Between a small submerged pump and the elbow of its spout runs a short, straight, sealed passage. The pump's port is an 18.4 mm bore, 12 mm deep. The elbow's socket faces it on the same axis, a 14.4 mm bore, 18 mm deep. Measured from the port's floor, the port's mouth is at 12 mm, the socket's mouth at 26 mm and its floor at 44 mm. Water-based cleaner flows through at about 8 L/min and low pressure, and the passage must not be narrower than 7 mm. When users bend the spout, the elbow tilts slightly and can push sideways with up to 50 N. Quantity: 4,000 a year.

Two sealed spigots, one in each bore, let both neighbours shift a little without leaking. The part is 43 mm long in a 44 mm space, so port and socket trap it and it needs no fastening.

It is turned from acetal. A moulded piece would have a parting line across the ring grooves, just where it must seal.

The pump end is 18.2 mm in diameter and 13 mm long, the rest 14.2 mm, each 0.2 mm under its bore. One O-ring seals in the port and two in the socket, 7 mm apart, so they also guide the elbow. All are 2.65 mm thick in a radial space of 2.1 mm, which squeezes them by a fifth. Chamfers of 0.8 mm lead the ends in.

The 7.2 mm bore leaves 1.5 mm of wall under the small grooves. With 50 N at the outer ring, the highest bending stress is about 6 MPa, at the inner of those two grooves: 50 x 8.8 / 78.

CAD program (CadQuery, mm):

```python
"""Connector."""

import cadquery as cq

PORT_BORE = 18.4
CONNECTOR_L, CONNECTOR_STEP, CONNECTOR_BORE, CONNECTOR_PLAY, CONNECTOR_LEAD = 43, 13, 7.2, 0.2, 0.8
GROOVE_W = 3.6
GROOVE_H = 2.1
GROOVE_AT = (6, 31, 38)
SOCKET_D = 14.4
GROOVE_D = (PORT_BORE - 2 * GROOVE_H, SOCKET_D - 2 * GROOVE_H, SOCKET_D - 2 * GROOVE_H)

connector = (
    cq.Workplane("XY")
    .circle((PORT_BORE - CONNECTOR_PLAY) / 2)
    .extrude(CONNECTOR_STEP)
    .faces(">Z")
    .workplane()
    .circle((SOCKET_D - CONNECTOR_PLAY) / 2)
    .extrude(CONNECTOR_L - CONNECTOR_STEP)
    .faces("<Z or >Z")
    .edges()
    .chamfer(CONNECTOR_LEAD)
)

for z, d in zip(GROOVE_AT, GROOVE_D):
    groove = (
        cq.Workplane("XY", origin=(0, 0, z))
        .circle(PORT_BORE)
        .circle(d / 2)
        .extrude(GROOVE_W / 2, both=True)
    )
    connector = connector.cut(groove)

result = connector.faces(">Z").workplane().hole(CONNECTOR_BORE)
```
